At the tail of a tricopter's centre frame, one part supports the canopy's fixing point and also pins the tail arm against sliding. Heights count from the top plate's upper face. The plate is 2 mm thick, with a pressed-in M4 nut that ends 4 mm below that face; the arm tube's wall lies 5 to 6 mm below it and has a 3.5 mm hole in line. A 0.5 mm spring washer goes on top of the plate. The canopy's rubber grommet has its underside at 9.8 mm and should be pressed by 0.3 mm. A hand knob's M4 stud comes down through it to 5 mm. Carrying the aircraft by this arm puts 74 N sideways on the pin. The need is 500 a year.

A turned post does both jobs on one axis. I use 7075, because the lower end is only 3 mm thick, and anodise it.

The body is 8 mm in diameter and 9.6 high. On its washer the top stands at 10.1 mm, which presses the grommet by the 0.3 mm asked for. Below the shoulder, 4.8 mm of M4 stud goes through the nut and ends short of the tube. A plain 3 mm pin, 3.7 long, then passes the tube's wall and stands 2 mm inside. At 74 N it sees 10 MPa of shear.

The top is tapped M4 in a hole 7.5 mm deep. The knob's stud enters about 5 mm, so it never bottoms before the grommet is pressed. Two milled flats, 7 mm apart and 5 high, take a spanner, so the post can be tightened hard enough to stay put when the knob is undone by hand.

The part in build123d (millimetres):

```python
"""Canopy post. Its shoulder lies on z = 0, which is 0.5 above the top plate's upper face; the stud points to -z.
ROOF and DIMPLE_Z count from the arm tube's axis, 20 below that face."""

from build123d import *

SHEET = 2  # plates
BAY = 36  # between the centre plates
ROOF = BAY / 2 + SHEET
LEAD = 0.4  # lead-in chamfers
PIN_D = 3
WAVE = 0.5  # the steel of the spring washer under the post
DIMPLE_Z = 32.8
POST_D, POST_TAP, POST_FLATS, POST_FLATS_HIGH = 8, 7.5, 7, 5
CUSHION = 1.5
CUSHION_PANEL = 1.5
CUSHION_SQUEEZE = 0.3
POST_HIGH = DIMPLE_Z - CUSHION_PANEL - CUSHION + CUSHION_SQUEEZE - WAVE - ROOF
STUD_D, RELIEF_D, RELIEF = 4, 3, 1.3  # M4 studs and their thread relief
POST_THREAD = SHEET + 2.8
STUD_PIN = 3.7
TOP = (Align.CENTER, Align.CENTER, Align.MAX)


def turned(profile):
    """A body of revolution about z through (radius, z) corners."""
    with BuildPart() as body:
        with BuildSketch(Plane.XZ):
            Polygon(*profile, align=None)
        revolve(axis=Axis.Z)
    return body.part


def stud(thread, pin=0):
    """Corners from the tip to the shoulder: a plain pin if it has one, the thread, its relief."""
    tip = [(0, -thread - pin), (PIN_D / 2 - LEAD, -thread - pin), (PIN_D / 2, LEAD - thread - pin), (PIN_D / 2, -thread)] if pin else [(0, -thread), (STUD_D / 2 - 0.5, -thread)]
    return [*tip, (STUD_D / 2, 0.5 - thread), (STUD_D / 2, -RELIEF), (RELIEF_D / 2, -RELIEF), (RELIEF_D / 2, 0)]


POST_PROFILE = [*stud(POST_THREAD, STUD_PIN), (POST_D / 2 - LEAD, 0), (POST_D / 2, LEAD), (POST_D / 2, POST_HIGH - LEAD), (POST_D / 2 - LEAD, POST_HIGH), (0, POST_HIGH)]

with BuildPart() as post:
    add(turned(POST_PROFILE))
    with Locations((0, 0, POST_HIGH)):
        Cylinder(STUD_D / 2, POST_TAP, align=TOP, mode=Mode.SUBTRACT)
        with GridLocations(0, POST_FLATS + POST_D, 1, 2):
            Box(POST_D, POST_D, POST_FLATS_HIGH, align=TOP, mode=Mode.SUBTRACT)  # for a spanner

result = post.part
```
